On top of a robot's wrist a small cast cap closes the room of the tool motor, and this part seals it against dust and splashes (IP54). With the motor's axis as datum, the cap's edge runs from 35 mm behind to 43 mm ahead and 18 mm to each side, with 5 mm corners and a 3.5 mm thick rim; it sits in a milled channel 37 mm wide, held by M3 screws at 28 mm behind and 32 mm ahead, 10 mm to each side. The motor's encoder, 25 mm across, stands up through the joint on the axis and must not be touched; one is fitted to each of 200 arms a year.

Room is tight beside the encoder: it reaches 12.5 mm from the axis, and the cap's rim begins at 14.5 mm. A cord in a groove would be hard to fit there, so a flat band is cut by laser from 1.2 mm nitrile sheet.

The outline is 77 × 35 mm, 0.5 mm inside the cap's edge all round. The band is 6.5 mm wide, but a 28 mm round relief on the axis cuts into both long sides. It gives the encoder 1.5 mm of air and leaves 3.5 mm of rubber at the narrowest place, 3 mm of it under the rim.

Pads 14 mm across, with 3.2 mm holes, support the cap at its four screws. Turned down to 1 mm, the sheet is squeezed by 17%.

The model, in CadQuery:

```python
"""Cap gasket."""

import cadquery as cq

GASKET = 1.2
GASKET_BAND = 6.5
CAP_HALF = 18
CAP_SIDE = (-35, 12, 43, 16, 8)  # rear, crest and front; height at the crest and at the front
CAP_CORNER = 5
CAP_INSET = 0.5
CAP_SCREW = 3
ENCODER_D = 25

CAP_SPOTS = [(x, y) for x in (-28, 32) for y in (-10, 10)]

rear, front = CAP_SIDE[0], CAP_SIDE[2]
middle = (rear + front) / 2
length = front - rear - 2 * CAP_INSET
width = 2 * (CAP_HALF - CAP_INSET)

# A band under the cover's rim, with a pad at each screw
pads = cq.Workplane("XY").pushPoints(CAP_SPOTS).circle((4 * CAP_SCREW + 2) / 2).extrude(GASKET)
opening = (
    cq.Workplane("XY")
    .center(middle, 0)
    .rect(length - 2 * GASKET_BAND, width - 2 * GASKET_BAND)
    .extrude(GASKET)
    .cut(pads)
)
encoder = cq.Workplane("XY").circle((ENCODER_D + 3) / 2).extrude(GASKET)
screws = cq.Workplane("XY").pushPoints(CAP_SPOTS).circle((CAP_SCREW + 0.2) / 2).extrude(GASKET)

result = (
    cq.Workplane("XY")
    .center(middle, 0)
    .rect(length, width)
    .extrude(GASKET)
    .edges("|Z")
    .fillet(CAP_CORNER - CAP_INSET)
    .cut(opening)
    .cut(encoder)
    .cut(screws)
)
```
